Rear wall of an RF match network's case, carrying two fans and the coaxial output. Datum: x centreline, y case front, z mounting plate's underside, in mm. Outer face: y 420; x 0 unless given.
- Side panels: inner faces x ±88, M4 clearance at y 409, z 40/90/245/300/336/394/450.
- Plate top z 8: M4 clearance at y 409, x 0/±60.
- Deck: M4 threads at x ±26, z 336. Cover underside: z 466.
- Fans outside, centres z 256/402: M4 screws on 105 squares, 130 m³/h each; leads need an 8 mm hole at z 333.5.
- Hood outside: M4 clearance at x ±75, z 210/320/430.
- Output at z 105: collar of 60 bore, M4 screws at 45° on an 82 circle. Its 63.7 disc presses inward on the panel with 100 N.
- Inside, at x −62: M10 switch z 105; thermostat z 140, M3 screws 24 apart; cable tie z 180.
- 400 a year.

Fans, hood and output all screw on from outside, so this wall needs threads that stay in place when nobody can reach behind it. It is 2 mm 5052-H32 aluminium, turret punched and bent, with M4 clinch nuts and two M3 ones for the thermostat.

Flanges 20 mm deep at the sides and bottom join the case. A fourth, 136 mm long, turns in at the top and supports the cover's rear edge at z 466.

Each fan has a field of 105 holes of 8 mm: at most 105 × 50 = 5,300 mm² open, so 130 m³/h passes at 6.8 m/s or more. The webs between them are 2 mm.

The output opening is 60 mm, like the collar's bore. It leaves the 63.7 mm disc a ring of π/4 × (63.7² − 60²) = 359 mm² to bear on, or 0.28 MPa at 100 N. An opening wider than the disc would let it push through.

Two 4.5 mm holes, 8 mm apart, take the cable tie round the web between them.

CAD program (CadQuery, mm):

```python
"""Rear panel."""

import math
import cadquery as cq

SIDES = -1, 1  # left and right, seen from the front
CLEAR = {3: 3.4, 4: 4.5, 5: 5.5, 6: 6.6}
CLINCH = {3: (4.2, 6.3, 1.5), 4: (5.4, 7.9, 2), 5: (6.4, 8.7, 2)}  # hole, body, height
WIDTH, LENGTH, HEIGHT = 180, 420, 470
T = 2  # all sheet is bent to an inner radius of its thickness
RELIEF = 2.5 * T
LIP, EDGE = 20, 11  # a flange and its screw line, from the outer corner
HALF, INNER = WIDTH / 2, WIDTH / 2 - T
COVER_Z = HEIGHT - 2 * T
DECK_Z = 325
FAN_VENT = (8, 10, 10, 11, 8.7)
PLATE_T = 8
OUTPUT_Z = 105
COLLAR_BORE = 60
COLLAR_CIRCLE = 82
HOOD_W = 132
FAN_Z = (256, 402)
FAN_HOLES = 105
FAN_GROMMET_HOLE = 8
TIE_HOLES = [(s * 4, 0) for s in SIDES]  # a cable tie goes round the web between them
INTERLOCK_THREAD = 10
LOOP_X = -62
LOOP_TIE_Z = 180
STAT_Z = 140
STAT_HOLES = [(s * 12, 0) for s in SIDES]


def around(u, v, points):
    return [(u + x, v + y) for x, y in points]


def square(pitch):
    return [(a * pitch / 2, b * pitch / 2) for a in SIDES for b in SIDES]


SIDE_REAR = [(LENGTH - EDGE, z) for z in (40, 90, 245, 300, DECK_Z + EDGE, 394, 450)]
PLATE_REAR = [(x, LENGTH - EDGE) for x in (-60, 0, 60)]
REAR_DECK = [(x, DECK_Z + EDGE) for x in (-26, 26)]
HOOD_REAR = [(s * (HOOD_W / 2 - T + EDGE), z) for s in SIDES for z in (210, 320, 430)]
FAN_REAR = [p for z in FAN_Z for p in around(0, z, square(FAN_HOLES))]
STAT_REAR = around(LOOP_X, STAT_Z, STAT_HOLES)
LOOP_TIE = around(LOOP_X, LOOP_TIE_Z, TIE_HOLES)
COLLAR_HOLES = square(COLLAR_CIRCLE / math.sqrt(2))
COLLAR_REAR = around(0, OUTPUT_Z, COLLAR_HOLES)


def vent(pattern, u, v):
    """The hole centres of a staggered field about u, v; its lines run along v."""
    d, count, pitch, lines, spacing = pattern
    return [(u + (i - (lines - 1) / 2) * spacing, v + (j - (count - 1 - i % 2) / 2) * pitch)
            for i in range(lines) for j in range(count - i % 2)]


def flange(middle, back, length):
    """A square bend toward the front. Its outer corner is centred on middle; the sheet lies toward back."""
    normal = cq.Vector(*back).cross(cq.Vector(0, -1, 0))
    return (
        cq.Workplane(cq.Plane(origin=middle, xDir=back, normal=normal.toTuple()))
        .moveTo(2 * T, 0)
        .lineTo(RELIEF, 0)
        .lineTo(RELIEF, T)
        .lineTo(2 * T, T)
        .tangentArcPoint((T, 2 * T), relative=False)
        .lineTo(T, LIP)
        .lineTo(0, LIP)
        .lineTo(0, 2 * T)
        .tangentArcPoint((2 * T, 0), relative=False)
        .close()
        .extrude(length / 2, both=True)
    )


# the flat web, with the reliefs beside the top flange
side, notch = INNER - RELIEF, INNER - LIP + RELIEF
bottom, top = PLATE_T + RELIEF, COVER_Z - T
panel = (
    cq.Workplane("XZ", origin=(0, LENGTH, 0))
    .polyline([
        (-side, bottom), (side, bottom), (side, top), (notch, top),
        (notch, COVER_Z - RELIEF), (-notch, COVER_Z - RELIEF), (-notch, top), (-side, top),
    ])
    .close()
    .pushPoints([p for z in FAN_Z for p in vent(FAN_VENT, 0, z)])
    .circle(FAN_VENT[0] / 2)
    .extrude(T)
)

# flanges
for s in SIDES:
    panel = panel.union(flange((s * INNER, LENGTH, (bottom + top) / 2), (-s, 0, 0), top - bottom))
panel = panel.union(flange((0, LENGTH, PLATE_T), (0, 0, 1), 2 * (INNER - RELIEF)))
panel = panel.union(flange((0, LENGTH, COVER_Z), (0, 0, -1), 2 * (INNER - LIP)))

# holes through the web
for points, d in (
    (REAR_DECK + LOOP_TIE, CLEAR[4]),
    (STAT_REAR, CLINCH[3][0]),
    (HOOD_REAR + COLLAR_REAR + FAN_REAR, CLINCH[4][0]),
    ([(0, DECK_Z + 8.5)], FAN_GROMMET_HOLE),
    ([(LOOP_X, OUTPUT_Z)], INTERLOCK_THREAD + 0.2),
    ([(0, OUTPUT_Z)], COLLAR_BORE),
):
    holes = cq.Workplane("XZ", origin=(0, LENGTH, 0)).pushPoints(points).circle(d / 2).extrude(T)
    panel = panel.cut(holes)

# holes through the side and bottom flanges
panel = panel.cut(
    cq.Workplane("YZ").pushPoints(SIDE_REAR).circle(CLINCH[4][0] / 2).extrude(HALF, both=True)
)
panel = panel.cut(
    cq.Workplane("XY").pushPoints(PLATE_REAR).circle(CLINCH[4][0] / 2).extrude(PLATE_T + 2 * T)
)

result = panel
```
